Where a robot's upper body shell meets its neck ring, two formed ABS walls, each 4 mm thick, stand edge to edge. Four of these parts, spaced evenly behind the joint, must line the walls up and join them for good. Going up from 15 mm below the joint, the shell's inner radius falls from about 152 to 149 mm. The ring's then falls to about 145 mm at 15 mm above. The shell, about 1.3 kg, hangs from the ring by this joint, and a blow on the robot's stop button loads the joint sideways with about 95 N. The ring must still pass over parts of 108 mm radius inside it, and its lower end, with these tabs, over a deck of 126 mm radius. That makes forty a year.

Both walls are ABS, so I print the tab in ABS as well and one adhesive bonds all three. It stands on its lower edge in the printer, with a brim.

Its outer face follows the two walls with 0.1 mm left for glue, so it centres the ring on the shell as it is pressed home. It laps each wall by 15 mm and spans 40° of the joint, an arc of about 104 mm. That gives roughly 1,500 mm² of bond on each wall. Even if one tab took the whole 95 N, the bond would see about 0.06 MPa.

A thickness of 3 mm keeps the inner face beyond 141 mm radius, 15 mm outside the deck, which is the widest part that the tabs pass over.

The model, in build123d:

```python
"""Neck tab. Bonded behind the joint of upper tier and neck ring, which it centres.
z = 0 is the floor under the robot, and the joint lies at z = 970; the egg is the outer shape of the body shell"""

import math
from functools import cache
from build123d import *

THICK = 4.76
LID_Z = 226
EGG = [(92, 245), (126, 285), (157, 335), (181, 390), (194, 437), (206, 510), (210, 585), (208, 650),
       (201, 717), (186, 810), (171, 890), (153, 970), (141, 1018)]  # radius, z
EGG_TOP = 970
SHELL, GLUE = 4, 0.1
POST_L = 795
TOP_DECK_Z = LID_Z + POST_L + THICK  # its upper face
NECK_TAB_LAP, NECK_TAB_T, NECK_TAB_ANGLE = 15, 3, 40
SILL_Z = TOP_DECK_Z + SHELL
SILL_R = 137


def outline(corners):
    """A face inside corners (x, y); a third number rounds that corner or, if negative, chamfers it."""
    points, edges, ends = [Vector(*c[:2]) for c in corners], [], []
    for k, (corner, here) in enumerate(zip(corners, points)):
        size = corner[2] if len(corner) > 2 else 0
        back, ahead = (points[k - 1] - here).normalized(), (points[(k + 1) % len(points)] - here).normalized()
        half = math.radians(back.get_angle(ahead)) / 2
        reach = size / math.tan(half) if size > 0 else -size
        a, b = here + back * reach, here + ahead * reach
        ends.append((a, b))
        if size > 0:
            edges.append(Edge.make_three_point_arc(a, here + (back + ahead).normalized() * (size / math.sin(half) - size), b))
        elif size < 0:
            edges.append(Edge.make_line(a, b))
    edges += [Edge.make_line(ends[k - 1][1], ends[k][0]) for k in range(len(ends)) if (ends[k - 1][1] - ends[k][0]).length > 1e-6]
    face = Face(Wire(edges))
    return face if face.normal_at().Z > 0 else -face


def half_section(corners):
    """A sketch of (radius, z) corners, to revolve about z."""
    return Plane.XZ * outline(corners)


@cache
def egg_line(inset=0.0):
    """The egg's meridian in the XY plane, so far under its surface."""
    line = Edge.make_spline([Vector(r, z) for r, z in EGG])
    return Edge.make_spline([line.position_at(k / 32) + Vector(0, 0, 1).cross(line.tangent_at(k / 32)) * inset for k in range(33)])


def egg_point(z, inset=0.0):
    """The radius at height z, and the outward normal there."""
    line, low, high = egg_line(inset), 0.0, 1.0
    for _ in range(30):
        middle = (low + high) / 2
        low, high = (middle, high) if line.position_at(middle).Y < z else (low, middle)
    return line.position_at(low).X, line.tangent_at(low).cross(Vector(0, 0, 1))


RING_SLOPE = (egg_point(EGG_TOP)[0] - SILL_R) / (SILL_Z - EGG_TOP)


def ring_radius(z):
    return SILL_R + (SILL_Z - z) * RING_SLOPE


low, high, under = EGG_TOP - NECK_TAB_LAP, EGG_TOP + NECK_TAB_LAP, (SHELL + GLUE) * math.hypot(1, RING_SLOPE)
face = [(egg_point(low, SHELL + GLUE)[0], low), (ring_radius(EGG_TOP) - under, EGG_TOP), (ring_radius(high) - under, high)]
with BuildPart() as tab:
    revolve(Rot(0, 0, -NECK_TAB_ANGLE / 2) * half_section(face + [(r - NECK_TAB_T, z) for r, z in face[::-1]]), Axis.Z, NECK_TAB_ANGLE)

result = tab.part
```
